This box keeps a seabed sampler's cells in oil, at up to 70 kPa above the sea. Datum: middle of the underside, x to the rear.

Inside: trays of 156 x 86 with 10 mm corners; cells and board make 70 mm of height. M3 screws hold the lower tray at x ±71. On top: an aluminium lid, its underside at z 92, on a 2 mm seal cord, with M4 screws at x 0 and ±84, y ±52.5. Below: M5 screws at (±82, ±50.5).

Front wall (y, z): 7/16-20 sockets with 13 mm studs at (0, 77) and (38, 77); G1/8 at (-32, 77) and (-20, 52). Rear wall: G1/8 at (27, 24) and (-28, 76). On the +y side, M3 lead clips at (x, z) (-60, 59), (72, 59), (72, 77); opposite, an M4 zinc anode at (0, 65).

Seawater, 4,500 m. Ten a year.

With oil inside, the walls hold back only 70 kPa, so threads and seal set their thickness. I mill the box from a block of 6061-T6, 184 x 114 x 92, and hard anodise it with all threads masked. The coat insulates, and the anode protects the box only if its screw sits in bare metal. The box is of the lid's metal, so both shrink alike.

All walls are 13 mm. From outside to inside, the long sides' rim holds the M4 threads, 1.7 mm of metal, a 2.8 mm groove for the cord and another 2 mm. The sockets' 13 mm studs fill the front wall.

The room is 158 x 88, which leaves 1 mm round the trays. It is 80 mm deep, so its corners have a radius of 11 mm for a stout cutter.

All screw holes are blind, so none can leak oil. The deck's threads go up into the corners, where walls meet. Clip and anode holes leave at least 2.4 mm of wall, and the tray's leave 3.5 mm of the 12 mm floor. Ports and floor are tapped in a jig.

The model, in build123d:

```python
"""Battery box."""

from build123d import *

PITCH = {2.5: 0.45, 3: 0.5, 4: 0.7, 5: 0.8, 6: 1, 10: 1.5}
PORT_D = 9.73
UNF_D = 11.11
GLAND = {1.5: (2.1, 1.15), 2: (2.8, 1.5), 2.5: (3.4, 1.95)}  # O-ring cord: groove width and depth
DECK_Z = 9
DECK_T = 12
BOX_W, BOX_Z, BOX_H, BOX_WALL, BOX_FLOOR, BOX_R, ROOM_R = 114, DECK_Z + DECK_T, 92, 13, 12, 8, 11
BATTERY_L = 184
LID_SEAL_INSET = 9.6
LID_SCREW_INSET = (8, 4.5)
BATTERY_FEET = (-82, 82)
FOOT_Y = 50.5
POWER_SOCKET, SERVICE_SOCKET = (0, 98), (38, 98)  # y and z on the front wall; this z and all heights down to SENSOR_LEAD_Z count from 21 mm (BOX_Z) below the underside
ARMING_PORT, LINK_PORT, RELIEF_PORT, FILL_PORT = (-32, 98), (27, 45), (-28, 97), (-20, 73)
ANODE_Z = 86
SUPPLY_LEAD_Z = 80
SENSOR_LEAD_Z = 98
BATTERY_CLIPS = ((-60, SUPPLY_LEAD_Z), (72, SUPPLY_LEAD_Z), (72, SENSOR_LEAD_Z))
TRAY_SCREW_X = 71
DOWN = (Align.CENTER, Align.CENTER, Align.MAX)
X, Y, Z = Vector(1, 0, 0), Vector(0, 1, 0), Vector(0, 0, 1)
SIDES = (-1, 1)


def place(at, z=Z, x=None):
    return Location(Plane(origin=at, z_dir=z, x_dir=x))


def on_face(points, z, way=Z):
    return [place((x, y, z), way) for x, y in points]


def outline(points):
    """A polygon through (x, y, corner radius)."""
    with BuildSketch() as sketch:
        make_face(Wire.make_polygon([p[:2] for p in points]).edges())
        for x, y, r in points:
            if r:
                fillet(sketch.vertices().sort_by_distance((x, y, 0))[0], r)
    face = sketch.face()
    return face if face.normal_at().Z > 0 else -face


def bore(places, d, depth):
    with Locations(*places):
        Cylinder(d / 2, depth, align=DOWN, mode=Mode.SUBTRACT)


def tapped(places, d, depth):
    """Blind threads, drilled three pitches deeper."""
    bore(places, d, depth)
    bore(places, d - PITCH[d], depth + 3 * PITCH[d])


def lid_screws(length):
    x, y = length / 2 - LID_SCREW_INSET[0], BOX_W / 2 - LID_SCREW_INSET[1]
    return [(i * x, s * y) for i in ((-1, 0, 1) if length == BATTERY_L else SIDES) for s in SIDES]


def lid_seal_line(length, grow=0):
    inset = LID_SEAL_INSET - grow
    return outline([(i * (length / 2 - inset), j * (BOX_W / 2 - inset), ROOM_R + BOX_WALL - inset) for i, j in ((-1, -1), (1, -1), (1, 1), (-1, 1))])


def on_wall(length, side, spot):
    return place((side * length / 2, spot[0], spot[1] - BOX_Z), X * side)


def cradles(clips):
    return [place((x, BOX_W / 2, z - BOX_Z), Y, X) for x, z in clips]


ANODE = place((0, -BOX_W / 2, ANODE_Z - BOX_Z), -Y, X)


def oil_box(length, feet, clips):
    width, depth = GLAND[2]
    gland = Pos(0, 0, BOX_H) * (lid_seal_line(length, width / 2) - lid_seal_line(length, -width / 2))
    with BuildPart() as box:
        with BuildSketch():
            RectangleRounded(length, BOX_W, BOX_R)
        extrude(amount=BOX_H)
        with BuildSketch(Plane.XY.offset(BOX_FLOOR)):
            RectangleRounded(length - 2 * BOX_WALL, BOX_W - 2 * BOX_WALL, ROOM_R)
        extrude(amount=BOX_H, mode=Mode.SUBTRACT)
        extrude(gland, depth, dir=-Z, mode=Mode.SUBTRACT)
        tapped(on_face(lid_screws(length), BOX_H), 4, 10)
        tapped(on_face([(x, s * FOOT_Y) for x in feet for s in SIDES], 0, -Z), 5, 15)
        tapped(cradles(clips), 3, 8.6)
        tapped([ANODE], 4, 8.5)
    return box.part


shell = oil_box(BATTERY_L, BATTERY_FEET, BATTERY_CLIPS)
with BuildPart() as box:
    add(shell)
    bore([on_wall(BATTERY_L, -1, spot) for spot in (POWER_SOCKET, SERVICE_SOCKET)], UNF_D, BOX_WALL + ROOM_R)
    bore([on_wall(BATTERY_L, 1, spot) for spot in (LINK_PORT, RELIEF_PORT)], PORT_D, BOX_WALL + 1)
    bore([on_wall(BATTERY_L, -1, spot) for spot in (ARMING_PORT, FILL_PORT)], PORT_D, BOX_WALL + ROOM_R)
    tapped(on_face([(s * TRAY_SCREW_X, 0) for s in SIDES], BOX_FLOOR), 3, 7)

result = box.part
```
